Closes the top of an indoor wall cabinet and lets the supply cables in. Sizes in mm: x from the cabinet's centreline, z forward from its back, depths down from its top.

- Cabinet skin: 517 wide inside, 130 deep. Its front borders turn back 17 at x = ±235.
- The door shuts in front of z = 130; the top needs a front border there, 25 deep.
- A breaker cover seats at z = 113, held by two tapping screws (5 mm holes) at x = ±130, 38 down.
- A chassis passes in from the front, so nothing behind the border may reach more than 50 down.
- Up to three M63 glands (63.4 holes) at x = -150, 0 and 150, z = 69. The installer opens only those needed, with a hammer; the rest stay closed to a 2.5 mm probe.
- It joins the skin for good.
- 1,500 a year.

The end has to be wall, front border and cover seat at once, so I fold all three from one sheet of 1.5 mm mild steel. It bends down into the 25 border, back 17, and down again into a ledge that ends 45 from the top. The cover holes keep 4.5 to the ledge's edge. The wall is notched round the skin's returns and has 0.25 at each side for welding.

The gland openings decide the process. A turret punch can shear and offset a disc in one setting, which a laser can't. Each disc is pushed in by 1.2 of the 1.5 thickness and stays on three tabs, 4 wide and 0.3 thick. A tab parts at about 4 × 0.3 × 240 MPa = 290 N, a hammer tap. The slit round the disc is only 0.1, so an unopened one keeps the probe out. Powder coating follows welding.

The part in FreeCAD (millimetres):

```python
"""Top end."""

import FreeCAD as App
import Part
from FreeCAD import Vector

T = 1.5
SEAM = 0.25
BOX_W = 520
BOX_D = 130
RIM, JAMB_RETURN = 25, 17
JAMB_X = BOX_W / 2 - RIM
LEDGE_H, LEDGE_Z = 45, 113
COVER_HOLE, COVER_PITCH, COVER_Y = 5, 260, 38  # for the tapping screws of the breaker cover
KNOCKOUT_H, KNOCKOUT_SLIT, KNOCKOUT_TAB, KNOCKOUT_TABS = 1.2, 0.1, 4, 3
SUPPLY_D, SUPPLY_PITCH, SUPPLY_Z = 63.4, 150, 69  # gland holes M63
SUPPLY_XS = (-SUPPLY_PITCH, 0, SUPPLY_PITCH)
# the two sides of the bent strip, as (y, z)
END_TOP = [(0, T), (0, BOX_D), (RIM, BOX_D), (RIM, LEDGE_Z), (LEDGE_H, LEDGE_Z)]
END_UNDER = [(T, T), (T, BOX_D - T), (RIM - T, BOX_D - T), (RIM - T, LEDGE_Z - T), (LEDGE_H, LEDGE_Z - T)]


def prism(points, direction):
    return Part.Face(Part.makePolygon(points + points[:1])).extrude(direction)


def folded(width):
    """A strip bent along END_TOP and END_UNDER."""
    outline = [Vector(-width / 2, y, z) for y, z in END_TOP + END_UNDER[::-1]]
    strip = prism(outline, Vector(width, 0, 0))
    inside = END_UNDER[1:3] + END_TOP[3:4]
    outside = END_TOP[1:3] + END_UNDER[3:4]
    for radius, corners in ((T, inside), (2 * T, outside)):
        centres = [Vector(0, y, z) for y, z in corners]
        edges = [e for e in strip.Edges if any(e.CenterOfMass.isEqual(c, 0.001) for c in centres)]
        strip = strip.makeFillet(radius, edges)
    return strip


def end_plate():
    x = BOX_W / 2 - T - SEAM
    top = BOX_D - T - SEAM
    # room for the jambs' returns
    notch_x = JAMB_X + T + SEAM
    notch_z = BOX_D - JAMB_RETURN - SEAM
    half = [(x, T), (x, top), (notch_x, top), (notch_x, notch_z)]
    outline = half + [(-px, pz) for px, pz in reversed(half)]
    plate = prism([Vector(px, 0, pz) for px, pz in outline], Vector(0, T, 0))
    corners = [e for e in plate.Edges
               if e.BoundBox.YLength > T / 2 and abs(e.CenterOfMass.z - notch_z) > 0.01]
    return plate.makeFillet(T, corners)


def box_end():
    end = end_plate().fuse(folded(2 * (JAMB_X - SEAM))).removeSplitter()
    holes = [Part.makeCylinder(COVER_HOLE / 2, 3 * T, Vector(x, COVER_Y, LEDGE_Z - 2 * T))
             for x in (-COVER_PITCH / 2, COVER_PITCH / 2)]
    return end.cut(holes)


sheet = box_end()
d = SUPPLY_D
places = [App.Placement(Vector(x, 0, SUPPLY_Z), App.Rotation(Vector(1, 0, 0), -90)) for x in SUPPLY_XS]

height = T + KNOCKOUT_H
slits = Part.makeCylinder((d + KNOCKOUT_SLIT) / 2, height)
slits = slits.cut(Part.makeCylinder((d - KNOCKOUT_SLIT) / 2, height))
tab = Part.makeBox(T, KNOCKOUT_TAB, height, Vector(d / 2 - T / 2, -KNOCKOUT_TAB / 2, 0))
for i in range(KNOCKOUT_TABS):
    slits = slits.cut(tab.rotated(Vector(0, 0, 0), Vector(0, 0, 1), 90 + i * 360 / KNOCKOUT_TABS))

disc = Part.makeCylinder(d / 2, height)
recess = Part.makeCylinder(d / 2, KNOCKOUT_H)
punched = sheet
for place in places:
    matrix = place.toMatrix()
    punched = punched.fuse(disc.transformed(matrix)).removeSplitter()
    punched = punched.cut(recess.transformed(matrix))
    punched = punched.cut(slits.transformed(matrix))

result = punched.removeSplitter()
Part.show(result)
```
